A flat cover closes the back of a robot's upper arm, and this seal keeps hose-water and dust out of the joint between them. It lies in a rebate 1 mm deep, 93 wide and 378.5 long, with corner radii of 40.5 at one end and 37 at the other. With zero on the shoulder axis, 46.5 from the wide-radius end, the openings inside the rebate are round ones of 75 and 58 at 0 and 295, and two windows 81 wide. The cover must come down on metal all round, its screws stand outside the rebate, and it is taken off now and then for service; 300 seals are needed a year.

Since the cover bears on metal, the rebate's depth sets the squeeze and not the fitter's torque. I take closed-cell foam 1.5 mm thick: in a 1 mm rebate it is squeezed by a third. It needs little force, so a thin cover won't bow between its screws, and closed cells don't soak up water at the cut edges.

The seal is one closed band that follows the rebate's wall, cut in one piece so that there is no joint to leak. It lies 0.25 inside the wall and is 5.5 wide. Its inner edges are then 81.5 apart, just clear of the 81 mm windows, so the foam rests on metal everywhere. The screws are outside the band, so it needs no holes.

The part in build123d (millimetres):

```python
"""Arm gasket."""

import math
from build123d import *

ARM_LENGTH = 295  # shoulder axis to elbow axis
GASKET = 1.5
GASKET_WIDTH = 5.5
GASKET_PLAY = 0.25
FINE_PITCH = {12: 1, 20: 1.5}  # of M12 and M20 fine threads
PITCH = {3: 0.5, 4: 0.7, 5: 0.8, 6: 1, 8: 1.25, 10: 1.5, **FINE_PITCH}
TAP_DRILL = {3: 2.5, 4: 3.3, 5: 4.2, 6: 5, 8: 6.8, 10: 8.5, 12: 11, 20: 18.5}
CLEARANCE = {3: 3.4, 4: 4.5, 5: 5.5, 6: 6.6, 8: 9, 10: 11}
COUNTERBORE = {3: 6, 4: 8, 5: 10, 6: 11}
COUNTERSINK = 2.24  # ISO 10642 head, in diameters
DRILL_POINT = 140
RUN_OUT = 2.5  # pitches of drilled hole under a blind thread
REAM_STOCK, REAM_RUN_OUT = 0.2, 0.8  # a reamed hole is drilled so much smaller, and so much deeper
CUT = Mode.SUBTRACT


def slope(angle):
    return math.tan(math.radians(angle))


def outline(points, on=Plane.XY):
    """A polygon as a sketch; a third number rounds that corner."""
    with BuildSketch(on) as sketch:
        with BuildLine():
            Polyline(*[p[:2] for p in points], close=True)
        make_face()
        for p in points:
            if len(p) > 2:
                fillet(sketch.vertices().sort_by_distance((*p[:2], 0))[0], p[2])
    return sketch.sketch


def spin(points, on=Plane.XY, mode=Mode.ADD):
    """Revolves (radius, height) points about the plane's normal."""
    revolve(outline(points, Plane(on.origin, on.x_dir, -on.y_dir)), Axis(on.origin, on.z_dir), mode=mode)


def drill(*patterns):
    for on, at, kind, size, depth, sink in patterns:
        r = (CLEARANCE[size] if kind in ("clear", "countersunk") else size) / 2
        if kind in ("tap", "ream"):
            core, floor = (TAP_DRILL[size] / 2, depth + RUN_OUT * PITCH[size]) if kind == "tap" else (r - REAM_STOCK / 2, depth + REAM_RUN_OUT)
            wall = [(r, 0), (r, -depth), (core, -depth), (core, -floor), (0, -floor - core / slope(DRILL_POINT / 2))]
        elif kind == "countersunk":
            head = COUNTERSINK * size / 2
            wall = [(head, 0), (r, r - head), (r, -depth), (0, -depth)]
        elif sink:
            wall = [(COUNTERBORE[size] / 2, 0), (COUNTERBORE[size] / 2, -sink), (r, -sink), (r, -depth), (0, -depth)]
        else:
            wall = [(r, 0), (r, -depth), (0, -depth)]
        with BuildPart(mode=Mode.PRIVATE) as tool:
            spin([(0, 0), *wall])
        with Locations(on), Locations(*at):
            add(tool.part, mode=CUT)


def gasket_sketch(rebate):
    """A band along the wall of its rebate."""
    with BuildSketch() as sketch:
        add(offset(rebate, -GASKET_PLAY, mode=Mode.PRIVATE))
        add(offset(rebate, -GASKET_PLAY - GASKET_WIDTH, mode=Mode.PRIVATE), mode=CUT)
    return sketch.sketch


def flat(sketch, thickness, *patterns):
    """A piece cut from sheet."""
    with BuildPart() as sheet:
        extrude(sketch, amount=thickness, dir=(0, 0, 1))
        drill(*patterns)
    return sheet.part


REBATE = 6
ARM_OPENING_HALF = 40.5
ARM_REBATE_TOP = 37


def arm_rebate(on=Plane.XY):
    """It takes in both round openings and the windows between them."""
    half, top = ARM_OPENING_HALF + REBATE, ARM_LENGTH + ARM_REBATE_TOP
    return outline([(half, -half, ARM_OPENING_HALF), (half, top, ARM_REBATE_TOP), (-half, top, ARM_REBATE_TOP), (-half, -half, ARM_OPENING_HALF)], on)


result = flat(gasket_sketch(arm_rebate()), GASKET)
```
